When a user loosens the hand screws of a support column, its post must not drop. Design the ring that keeps the height. It grips the 50 mm post and rests on the column's end face, which is 76.2 mm square with a 50.4 mm bore, and it lets the post turn.

The post and what it carries weigh up to 5 kg. Between the column's end and the head on the post there is 18 mm at the least. Cable guide plates may stand up along the column's sides, 38.1 mm from the axis. The ring is set rarely, with a hex key from the side. Every station has three such columns, so 180 are needed a year.

A split clamp ring does this without marking the post, as a set screw would. I turn it from 6061 bar, 72 mm across and 14 mm high. It overlaps the column's bore by 10.8 mm all round, passes the guide plates with 2 mm to spare, as long as its screw's head is turned away from them, and leaves 4 mm under the post's head.

The bore is 50.05 mm, a sliding fit, and a 3.2 mm slit through one side lets it close. An M5 x 25 cap screw crosses the slit 29.5 mm from the axis, with its head partly sunk into the ring and just over 8 mm of thread beyond the slit. Holding 50 N at a friction of 0.15 takes 333 N of grip in all, a small part of what an M5 screw gives.

The part in FreeCAD (millimetres):

```python
"""Height collar."""

import FreeCAD as App
import Part
from FreeCAD import Vector

POST_D = 50
COLLAR_D = 72
COLLAR_H = 14
COLLAR_SCREW = 29.5
COLLAR_SEAT = 15
UP = Vector(0, 0, 1)
RIGHT = Vector(1, 0, 0)
PITCH = {2: 0.4, 2.5: 0.45, 3: 0.5, 4: 0.7, 5: 0.8, 6: 1, 10: 1.5}
CLEAR = {2: 2.4, 3: 3.4, 4: 4.5, 5: 5.5, 6: 6.6}


def drill(solid, point, way, d, depth):
    """A hole into a face that looks along way."""
    return solid.cut(Part.makeCylinder(d / 2, depth, point - way * depth, way))


def tap(solid, point, way, d, depth):
    """A blind thread, drilled two pitches deeper."""
    solid = drill(solid, point, way, d, depth)
    return drill(solid, point, way, d - PITCH[d], depth + 2 * PITCH[d])


def counterbore(solid, point, way, d, sunk, through):
    solid = drill(solid, point, way, CLEAR[d], through)
    return drill(solid, point, way, {3: 6, 4: 8, 5: 9.5, 6: 11}[d], sunk)


p = Part.makeCylinder(COLLAR_D / 2, COLLAR_H)
p = drill(p, Vector(0, 0, COLLAR_H), UP, POST_D + 0.05, COLLAR_H)
p = p.cut(Part.makeBox(3.2, COLLAR_D, COLLAR_H, Vector(-3.2 / 2, -COLLAR_D, 0)))
p = counterbore(p, Vector(COLLAR_D / 2, -COLLAR_SCREW, COLLAR_H / 2), RIGHT, 5, COLLAR_D / 2 - COLLAR_SEAT, COLLAR_D / 2)
p = tap(p, Vector(0, -COLLAR_SCREW, COLLAR_H / 2), RIGHT, 5, 11.5)

result = p
Part.show(result)
```
